- Job: stand at the front of a compressor cabinet, carry the front ends of two side rails and hold the air grille. 2,000 a year.
- Datum: front plane, deck and cabinet centre line; x back, y across, z up, in mm.
- Deck: M4 threads at x 14, y −148, 50 and 148.
- Rails: undersides at z 418.5, starting at x 37 and |y| 211; M4 screws at x 45, y ±223.
- Grille: M4 screws at y ±91, z 35 and 395. Its louvre box, 145 wide from z 28 to 392, reaches 4 behind the front plane and must pass air.
- Side panels curl round the front corners from |y| 210 outward.
- Two rubber pump mounts, 40 in diameter, stand on the deck at x 39, y −190 and 0.
- Load on one rail end: 135 N from the roof and an estimated 48 N of electrics and sheet.

I make it from one sheet, 1.52 mm DC01, laser cut and bent. Two legs of steel angle are welded on, and the whole is powder coated. The wall is 416 mm wide, which keeps it 2 mm inside the start of the panels' curved corners.

The rails lie further out than that. The top flange therefore has an ear at each end that reaches to y ±234 and 54 mm back, under the rail and its screw. The ears overhang the wall, and alone they would be too weak. Each would hang on a neck 29 mm wide between its two inner corners, with the rail's screw 29 mm beyond it: 183 × 29 = 5,300 N·mm on 11.2 mm³, or about 470 MPa, where DC01 yields at 280 at most. The rail's one screw can't be trusted to hold the ear level. So each ear has a leg of 20 × 20 × 3 mm steel angle, 417 mm long, welded under it and standing on the deck at x 34 to 54, |y| 214 to 234. The angle's heel lies at the outer rear corner, which keeps it 2 mm clear of the clinch nut. The nut is pressed in before the leg is welded on, while the tool has room. The nearer pump mount is about 7 mm from the leg. Whether the ears on their legs bear 183 N without a lasting bend is to be tested.

The middle window is 152 mm wide and 384 high. It lets the louvre box through with 3.5 mm to spare on each side. Two narrower windows flank it, and the 34 mm uprights between them hold the grille's clinch nuts.

A 20 mm flange at the bottom takes the three deck screws. It would overlap the pump mounts by about 1 mm, so it is notched there to leave 1.5 mm round the rubber.

CAD program (build123d, mm):

```python
"""Front frame, in the cabinet's axes: the front plane lies at x = -269.09 and the deck at z = 95."""

from math import radians, sin, tan
from build123d import *

WIDTH, DEPTH, HEIGHT = 496, 546, 674
REAR_X, FRONT_X = DEPTH / 2, -DEPTH / 2
DECK_Z = 95
CHASSIS_Z = 515
SEAM_Z = 524
BASE_T, FRAME_T, SKIN_T = 3.04, 1.52, 0.91
SIDE_Y, STRIP_X, WING_X, CORNER_R = 245, 266, -270, 35
FRAME_Y, FRAME_X = SIDE_Y - SKIN_T, WING_X + SKIN_T
POST_TOP = CHASSIS_Z - FRAME_T
POST_FOOT = 50
RAIL_X = (-232, 258)
RAIL_SCREW_Y = 223
FRONT_WINDOWS = [(0, 152), (-148, 76), (148, 76)]  # middle and width
FRONT_WINDOW_Z = (118, 502)
LEG_W, LEG_T = 20, 3  # steel angle under each ear
COVER_DRAFT = 4
PANEL_RIM = REAR_X - STRIP_X
PANEL_X = 260
CHASSIS_Y = 235
FLOOR_Z = CHASSIS_Z + FRAME_T
LID_T = 1.21
LID_SCREW_X = (65, 228)
LID_SCREW_Z = 561
MAIN_Y, CONTROL_Y = 6, -175  # middles of the two breakers
GUARD_H = 8
INLET = (240, -55, 500)
INLET_T = 2.28
DIN_X = 74
DIN_Y = (-230, 41)
TRANSFORMER_X = 20
TRANSFORMER_Y = (110, 191)
TRANSFORMER_FOOT = 1.5
TRANSFORMER_HOLES = (48, 64)
PUMP_XY = (-135, -95)
FOOT_HOLES = 190
MOUNT_D = 40
VESSEL_BOLTS = 144
SURGE_XY = (-165, 160)
SEPARATOR_XY = (10, 160)
SOCKET = 8
COOLER_BACK = 142
RETURN_Z = 460
P_CLIP_T = 0.8
P_CLIP_LINER = 1.5
P_CLIP_TAIL = 7.5
GAS_D = 12.7
FILTER_L = 50
NIPPLE_L = 55
OIL_STACK = (-30, -188, 325)
GLOBE_AF = 34.925
GLOBE_H = 40
GLOBE_PORTS = (17, 32)
X, Y, Z = Vector(1, 0, 0), Vector(0, 1, 0), Vector(0, 0, 1)
LOW = (Align.CENTER, Align.CENTER, Align.MIN)


def at(point, axis=Z, across=None):
    """A place whose z points along axis."""
    return Plane(point, across or (Y if abs(axis.X) > 0.5 else X), axis).location


def rear(spot, x=STRIP_X):
    """A place on the service face: its x runs to the right, its y up and its z outward."""
    return at((x, *spot), X)


def up(height):
    return Pos(0, 0, height)


def corners(size, middle=(0, 0)):
    return [(middle[0] + i * size[0] / 2, middle[1] + j * size[1] / 2) for i in (-1, 1) for j in (-1, 1)]


def clip_axis(d):
    """Where a P-clip holds a tube or bundle, seen from its screw."""
    return Pos(-d / 2 - P_CLIP_TAIL, 0, d / 2 + P_CLIP_LINER + P_CLIP_T)


MOUNTS = [Pos(x, y, DECK_Z) for x, y in corners((FOOT_HOLES, FOOT_HOLES), PUMP_XY)]
COOLER_Y = PUMP_XY[1]
GLOBE_SOCKET = GLOBE_AF / 2 - SOCKET
OIL_FILTER = Pos(OIL_STACK)
OIL_VALVE = OIL_FILTER * at((0, GLOBE_PORTS[0], FILTER_L + NIPPLE_L + GLOBE_SOCKET), Y, -X)
HANGER_Y = OIL_VALVE.position.Y - GLOBE_H
TUBE_CLIP = at((COOLER_BACK, COOLER_Y + 41, RETURN_Z - clip_axis(GAS_D).position.X), -X, Z)
MOTOR_CLIP = at((OIL_STACK[0] - 13, HANGER_Y - FRAME_T, 478), -Y, -Z)
CHASSIS_CLIPS = [at((x, y, CHASSIS_Z), -Z, Y) for x, y in ((25, -190), (128, -186))]

class Fixing:
    """Screws into clinch nuts: the screw, its thread, the sheet that holds the nut, what lies under the washer, and the places on the joint face."""

    def __init__(self, screw, d, sheet, grip, places):
        self.screw, self.d, self.sheet, self.grip, self.places = screw, d, sheet, grip, places

CLINCH = {4: (5.4, 7.9, 2), 5: (6.4, 8.7, 2), 6: (8.7, 11, 4)}  # shank, body, height
CLEAR = {3: 3.4, 4: 4.8, 5: 5.5, 6: 7, 8: 9}
SIDE_SCREW_X, SIDE_SCREW_Z, COVER_SCREW_X, COVER_SCREW_Z = 248, (153, 453), (-214, 8), 537
REAR_SCREW_Y, REAR_SCREW_Z, GRILLE_SCREW_Y, GRILLE_SCREW_Z, POST_SCREW_X = (-101, 227), (114, 499), 91, (130, 490), 246
COVER_GRIP = WIDTH / 2 - FRAME_Y - COVER_DRAFT * (COVER_SCREW_Z - 6 - SEAM_Z) / (HEIGHT - SEAM_Z)
FIX = {
    "cooler": Fixing("Bolt", 6, BASE_T, BASE_T, [Pos(172, COOLER_Y + side * 38, DECK_Z) for side in (-1, 1)]),
    "separator": Fixing("Bolt", 6, BASE_T, BASE_T, [Pos(SEPARATOR_XY[0] + side * VESSEL_BOLTS / 2, SEPARATOR_XY[1], DECK_Z) for side in (-1, 1)]),
    "surge tank": Fixing("Bolt", 6, BASE_T, BASE_T, [Pos(SURGE_XY[0] + side * VESSEL_BOLTS / 2, SURGE_XY[1], DECK_Z) for side in (-1, 1)]),
    "tube clip": Fixing("Clip screw", 5, BASE_T, 2 * P_CLIP_T, [TUBE_CLIP]),
    "motor clip": Fixing("Clip screw", 5, FRAME_T, 2 * P_CLIP_T, [MOTOR_CLIP]),
    "chassis clip": Fixing("Clip screw", 5, FRAME_T, 2 * P_CLIP_T, CHASSIS_CLIPS),
    "hanger": Fixing("Screw", 4, FRAME_T, FRAME_T, [Pos(OIL_STACK[0] + side * 10 - 3, HANGER_Y - 14, CHASSIS_Z - FRAME_T) for side in (-1, 1)]),
    "strip foot": Fixing("Bolt", 6, BASE_T, FRAME_T, [Pos(STRIP_X - POST_FOOT + 8, y, DECK_Z) for y in (-RAIL_SCREW_Y, -112)]),
    "post foot": Fixing("Screw", 4, BASE_T, FRAME_T, [Pos(STRIP_X - POST_FOOT + x, RAIL_SCREW_Y, DECK_Z) for x in (8, 26)]),
    "front foot": Fixing("Screw", 4, BASE_T, FRAME_T, [Pos(-255, y, DECK_Z) for y in (-148, 50, 148)]),
    "rail front": Fixing("Screw", 4, FRAME_T, FRAME_T, [Pos(-224, side * RAIL_SCREW_Y, POST_TOP) for side in (-1, 1)]),
    "rail rear": Fixing("Screw", 4, FRAME_T, 2 * FRAME_T, [Pos(POST_SCREW_X, side * RAIL_SCREW_Y, POST_TOP) for side in (-1, 1)]),
    "chassis": Fixing("Screw", 4, FRAME_T, FRAME_T, [Pos(12, -RAIL_SCREW_Y, CHASSIS_Z), Pos(70, RAIL_SCREW_Y, CHASSIS_Z)]),
    "inlet": Fixing("Screw", 4, INLET_T, FRAME_T, [Pos(186, INLET[1] + side * 11, CHASSIS_Z) for side in (-1, 1)]),
    "output": Fixing("Screw", 4, FRAME_T, FRAME_T, [Pos(226, y, FLOOR_Z) for y in (124, 190)]),
    "din rail": Fixing("Screw", 4, FRAME_T, 1, [Pos(DIN_X, y, FLOOR_Z) for y in (DIN_Y[0] + 30, DIN_Y[1] - 30)]),
    "transformers": Fixing("Screw", 4, FRAME_T, TRANSFORMER_FOOT, [Pos(u, v, FLOOR_Z) for y in TRANSFORMER_Y for u, v in corners(TRANSFORMER_HOLES, (TRANSFORMER_X, y))]),
    "lid": Fixing("Screw", 4, FRAME_T, LID_T, [at((x, side * CHASSIS_Y, LID_SCREW_Z), Y * side) for side in (-1, 1) for x in LID_SCREW_X]),
    "sides": Fixing("Screw", 4, FRAME_T, SKIN_T, [at((SIDE_SCREW_X, side * FRAME_Y, z), Y * side) for side in (-1, 1) for z in SIDE_SCREW_Z]),
    "grille": Fixing("Screw", 4, FRAME_T, FRAME_X - FRONT_X, [at((FRAME_X, side * GRILLE_SCREW_Y, z), -X) for side in (-1, 1) for z in GRILLE_SCREW_Z]),
    "top cover": Fixing("Screw", 4, FRAME_T, COVER_GRIP, [at((x, side * FRAME_Y, COVER_SCREW_Z), Y * side) for side in (-1, 1) for x in COVER_SCREW_X]),
    "rear panel": Fixing("Long screw", 4, FRAME_T, PANEL_RIM, [rear((y, z)) for y in REAR_SCREW_Y for z in REAR_SCREW_Z]),
    "main guard": Fixing("Long screw", 4, FRAME_T, GUARD_H, [rear((MAIN_Y + side * 67.5, 536), PANEL_X) for side in (-1, 1)]),
    "control guard": Fixing("Long screw", 4, FRAME_T, GUARD_H, [rear((CONTROL_Y + side * 39.5, 581), PANEL_X) for side in (-1, 1)]),
}


def rounded_line(points, radii, closed=False):
    """Lines through the points, with an arc of the given radius at each corner."""
    spans = []
    for k, (b, radius) in enumerate(zip(points, radii)):
        if not radius:
            spans.append((b, None, b))
            continue
        u, v = (points[k - 1] - b).normalized(), (points[(k + 1) % len(points)] - b).normalized()
        half = radians(u.get_angle(v)) / 2
        spans.append((b + u * (radius / tan(half)), b + (u + v).normalized() * (radius / sin(half) - radius), b + v * (radius / tan(half))))
    edges = []
    for span, following in zip(spans, spans[1:] + spans[:closed]):
        if span[1] is not None:
            edges.append(Edge.make_three_point_arc(*span))
        edges.append(Edge.make_line(span[2], following[0]))
    return Wire(edges)


def outline(points):
    """A sketch from its corners, (u, v) or (u, v, radius)."""
    return Face(rounded_line([Vector(*p[:2]) for p in points], [p[2] if len(p) > 2 else 0 for p in points], closed=True))


def oblong(u0, u1, v0, v1, radius=0):
    return outline([(u0, v0, radius), (u1, v0, radius), (u1, v1, radius), (u0, v1, radius)])


def folded(points, thickness):
    """The section of a sheet that lies to the left of the points. Bends have an inside radius of one thickness, or the point's third number."""
    spots, near, far = [Vector(*p[:2]) for p in points], [], []
    ways = [(b - a).normalized() for a, b in zip(spots, spots[1:])]
    for point, spot, u, v in zip(points, spots, ways[:1] + ways, ways + ways[-1:]):
        turn, inside = u.cross(v).Z, point[2] if len(point) > 2 else thickness
        other = spot + Z.cross(u + v) * (thickness / (1 + u.dot(v)))
        radii = (0, 0) if abs(turn) < 1e-6 else (inside + thickness, inside) if turn > 0 else (inside, inside + thickness)
        near.append((spot.X, spot.Y, radii[0]))
        far.append((other.X, other.Y, radii[1]))
    return outline(near + far[::-1])


def prism(axis, sketch, start, end, mode=Mode.ADD):
    """Extrudes a sketch along an axis. It is drawn in y and z for X, in x and z for Y, in x and y for Z."""
    plane = Plane.YZ if axis is X else Plane.XZ if axis is Y else Plane.XY
    extrude(Pos(axis * start) * (plane * sketch), amount=end - start, dir=axis, mode=mode)


def block(x0, x1, y0, y1, z0, z1, radius=0, mode=Mode.ADD):
    prism(Z, oblong(x0, x1, y0, y1, radius), z0, z1, mode)


def rods(d, places, z0, z1, mode=Mode.ADD):
    """A cylinder at each place, from z0 to z1 along the place's own z."""
    with Locations(*places), Locations(up(z0)):
        Cylinder(d / 2, z1 - z0, align=LOW, mode=mode)


def drill(d, places, z0=-5, z1=5):
    rods(d, places, z0, z1, Mode.SUBTRACT)


def nut_holes(*keys):
    for key in keys:
        drill(CLINCH[FIX[key].d][0], FIX[key].places)


def screw_holes(*keys, own=Location()):
    for key in keys:
        drill(CLEAR[FIX[key].d], [own.inverse() * place for place in FIX[key].places], -0.5, FIX[key].grip + 0.5)


half, shelf = SIDE_Y - CORNER_R - 2, RAIL_X[0] + 17
with BuildPart() as frame:
    prism(Y, folded([(RAIL_X[0] - 2, POST_TOP), (FRAME_X, POST_TOP), (FRAME_X, DECK_Z), (FRAME_X + 20, DECK_Z)], FRAME_T), -half, half)
    for side in (-1, 1):  # ears under the side rails, each on a welded leg with its heel at the outer rear corner
        heel = RAIL_SCREW_Y + 11
        block(FRAME_X + 20, shelf, *sorted((side * (half - 25), side * heel)), POST_TOP - FRAME_T, POST_TOP, 4)
        for depth, width in ((LEG_T, LEG_W), (LEG_W, LEG_T)):
            block(shelf - depth, shelf, *sorted((side * (heel - width), side * heel)), DECK_Z, POST_TOP - FRAME_T)
    for y, width in FRONT_WINDOWS:
        prism(X, oblong(y - width / 2, y + width / 2, *FRONT_WINDOW_Z, 6), FRAME_X, FRAME_X + FRAME_T, Mode.SUBTRACT)
    drill(MOUNT_D + 3, MOUNTS)
    nut_holes("rail front", "grille")
    screw_holes("front foot")

result = frame.part
```
